Some machines need a motor whose rotor is slow to change speed. This part adds that inertia inside a servo motor: at least 4.8 kg cm².

- It sits on a shaft seat 28.03 mm across. Datum: the shoulder at the seat's front end, 32 mm across, against which the part stops.
- It is put on from the rear.
- An 8 mm wide key, 36 mm long, stands 3 mm above the seat.
- The rotor's magnets end 4 mm ahead of the shoulder, at up to 33 mm radius. Their stray field should not be drawn into the part.
- The finished rotor must pass through a 68 mm bore.
- Length available: 41 mm, from the shoulder to the groove of the circlip that follows behind.
- The motor reverses at up to 36 N m on a rotor of 15 kg cm² in all. No play is allowed.
- Top speed 4,000 rpm; 6,000 parts a year.

Inertia grows with the fourth power of diameter, so I go as wide as the bore allows: 66 mm, with 1 mm clear all round. In steel, 41 mm of length then gives 0.85 kg and 5.4 kg cm². Aluminium would give about a third of that in the same room.

The shape is a plain ring, turned from a sawn C45 slug and blackened. Only its front end differs: the last 3 mm are a nose of 44 mm. The wide part therefore stays 7 mm from the magnets, and only the nose touches the shoulder.

At peak torque the ring's share is 36 x 5.4 / 15 = 13 N m. The bore is 28 mm on a 28.03 mm seat, so the ring is heated and shrunk on, and reversals find no play. A keyway broached right through, 3.3 mm deep, clears the key's top by 0.3 mm. The bore is chamfered at the nose, the end that goes on first.

The model, in CadQuery:

```python
"""Inertia ring. z = 0 at its rear face; the nose meets the shaft's shoulder at z = 41."""

import cadquery as cq

LEAD = 0.5  # lead-in chamfer
KEY_W = 8
RING_SEAT_D = 28
INERTIA_D = 66
INERTIA_L = 41
INERTIA_NOSE = (44, 3)  # keeps the steel away from the magnets
HUB_KEYWAY = 3.3


def revolved(*points):
    """A section revolved about z, from (diameter, z) corners."""
    return (
        cq.Workplane("XZ")
        .polyline([(d / 2, z) for d, z in points])
        .close()
        .revolve(360, (0, 0), (0, 1))
    )


nose_d, nose_l = INERTIA_NOSE
inertia = revolved(
    (RING_SEAT_D, 0),
    (INERTIA_D - 2, 0),
    (INERTIA_D, 1),
    (INERTIA_D, INERTIA_L - nose_l - 1),
    (INERTIA_D - 2, INERTIA_L - nose_l),
    (nose_d, INERTIA_L - nose_l),
    (nose_d, INERTIA_L),
    (RING_SEAT_D + 2 * LEAD, INERTIA_L),
    (RING_SEAT_D, INERTIA_L - LEAD),
)
keyway = cq.Workplane("XY").box(
    RING_SEAT_D / 2 + HUB_KEYWAY, KEY_W, INERTIA_L, centered=(False, True, False)
)

result = inertia.cut(keyway)
```
